Design the rim for a robot that crawls through gritty, wet tunnels. It carries a bought tyre and keeps grit from packing between tyre and hull.

- Datum: the hull's side face, measured outward along the axle.
- Tyre: 156 mm across, 75 mm wide, centred at 42.5 mm. Its beads are glued on a 90 mm seat, from 16 to 69 mm.
- Drive: a hexagon hub, 17 mm across flats, from 46.5 to 54.5 mm. An M5 stud runs on to 66.5 mm and takes a washer and a locknut, 7.2 mm high together.
- A fixed bearing carrier, 20 mm across, reaches out to 45.5 mm inside the rim.
- Lean and play bring the wheel up to 3 mm nearer the hull at a radius of 60 mm.
- Loads: 135 N on the tyre in a hard landing, 2 N m of torque.
- -20 to 40 °C. 400 a year, all alike.

With 400 alike a year, one mould can serve a shape that would otherwise take several pieces: dish, barrel, bead seats and grit shield in one PA12 moulding. Bead lips and shield are undercuts round the barrel, so two slides form the outside. Core and cavity form the rest, with 0.6° of draft.

The dish runs from the barrel out to the hub, over the fixed carrier. It is about 2 mm thick, and the barrel is 1.5 mm where they meet.

The grit shield is a flat disc of 62 mm radius, 1 mm thick at its edge. It stands 3.5 mm from the hull, which leaves about 0.4 mm when the wheel leans. This gap decides the material. Soaked PA6 grows by about 2%, or 1 mm over the 51 mm from the hub's end to the shield, and the leaning shield would then rub on the hull, about 0.6 mm too far in. PA12 grows by about 0.3%, or 0.15 mm, and leaves about 0.25 mm. Warming from 20 to 40 °C takes another 0.1 mm of that, so about 0.15 mm is left. Moulding scatter and warp of the disc, some ±0.2 mm, could use that up, so the 51 mm is toleranced +0/−0.4 mm, measured dry at 20 °C and all round the shield's edge. The shield then stands 3.5 to 3.9 mm from the hull, and the 0.15 mm is the worst case.

The hexagon socket is 7 mm deep and 17.2 mm across flats at its floor. With 2 N m its flanks see about 4 MPa on average, if all six share it. A 3 mm web takes the nut's clamping. The sprue stands on the axis, where the 5.3 mm stud hole is drilled afterwards, so no gate mark remains.

The part in build123d (millimetres):

```python
"""Rim. A deep dish with a socket for the hub's hexagon, bead seats for a model-truck tyre of 90, and the grit disc, in one moulding of PA12: soaked PA6 would swell until the disc rubs on the hull.
z runs outward along the axle; z = 0 lies 6 mm inside the hull's side face."""

import math
from build123d import *

TRACK = 257
BEAD_R = 45
BEAD_W = 26.5
RIM_WALL = 1.5  # of the barrel, where the dish meets it
RIM_DRAFT = 0.6  # degrees
RIM_LIP = (46.5, 1.5)  # radius, width
DISC_R = 62  # the rim's flat disc, which keeps grit from between tyre and hull
DISC_S = (9.5, 10.5)  # its faces at the edge, clear of the hull when the wheel leans in a skid turn; the 51 from the hub's end to the first is toleranced +0/-0.4
DISH_S = 42
DISH_T = 2
RIM_BOSS_R = 13
RIM_PLAY = 0.1  # at the floor of the hexagon's socket
RIM_HOLE = 5.3
MOTOR_X = 80
TYRE_S = TRACK / 2 - MOTOR_X
HUB_S = (52.5, 53.5, 60.5)  # back, mouth of the rim's socket, end
HUB_AF = 17
RIM_WEB = 3
SUB = Mode.SUBTRACT


def rim_bore(s):
    """The barrel's inside radius, which opens from the dish toward both ends."""
    return BEAD_R - RIM_WALL + abs(s - DISH_S) * math.tan(math.radians(RIM_DRAFT))


(lip, lip_w), (back, front) = RIM_LIP, DISC_S
near, far, face, root = TYRE_S - BEAD_W, TYRE_S + BEAD_W, HUB_S[2] + RIM_WEB, front + 0.5
with BuildPart() as rim:
    with BuildSketch(Plane.XZ) as section:
        with BuildLine():  # dish, barrel, grit disc, the two bead seats and the outer lip
            Polyline((0, HUB_S[1]), (RIM_BOSS_R, HUB_S[1]), (rim_bore(DISH_S), DISH_S), (rim_bore(back), back), (DISC_R, back), (DISC_R, front), (BEAD_R, root),
                     (BEAD_R, near - 2), (lip, near - 1.2), (lip, near - 0.2), (BEAD_R, near), (BEAD_R, far), (lip, far + 0.2), (lip, far + lip_w), (rim_bore(far + lip_w), far + lip_w),
                     (rim_bore(DISH_S + DISH_T), DISH_S + DISH_T), (RIM_BOSS_R + 0.5, HUB_S[1] + DISH_T), (0, HUB_S[1] + DISH_T), close=True)
        make_face()
        fillet([v for v in section.vertices() if 0 < v.X < BEAD_R + 0.01 and not near - 3 < v.Y < near + 1 and abs(v.Y - far) > 0.5], RIM_WALL / 2)
    revolve(axis=Axis.Z)
    with BuildSketch(Plane.XY.offset(face)) as boss:  # the boss follows the socket's six sides
        RegularPolygon(HUB_AF / 2 + RIM_PLAY + DISH_T, 6, major_radius=False)
        fillet(boss.vertices(), DISH_T)
    extrude(amount=HUB_S[1] + 1 - face, taper=-RIM_DRAFT)
    fillet([e for e in rim.edges(Select.NEW) if abs(e.center().Z - HUB_S[1] - DISH_T) < 0.01], RIM_WALL / 2)
    with BuildSketch(Plane.XY.offset(HUB_S[2])):
        RegularPolygon(HUB_AF / 2 + RIM_PLAY, 6, major_radius=False)
    extrude(amount=HUB_S[1] - HUB_S[2], taper=-RIM_DRAFT, mode=SUB)
    Hole(RIM_HOLE / 2, face + 1)

result = rim.part
```
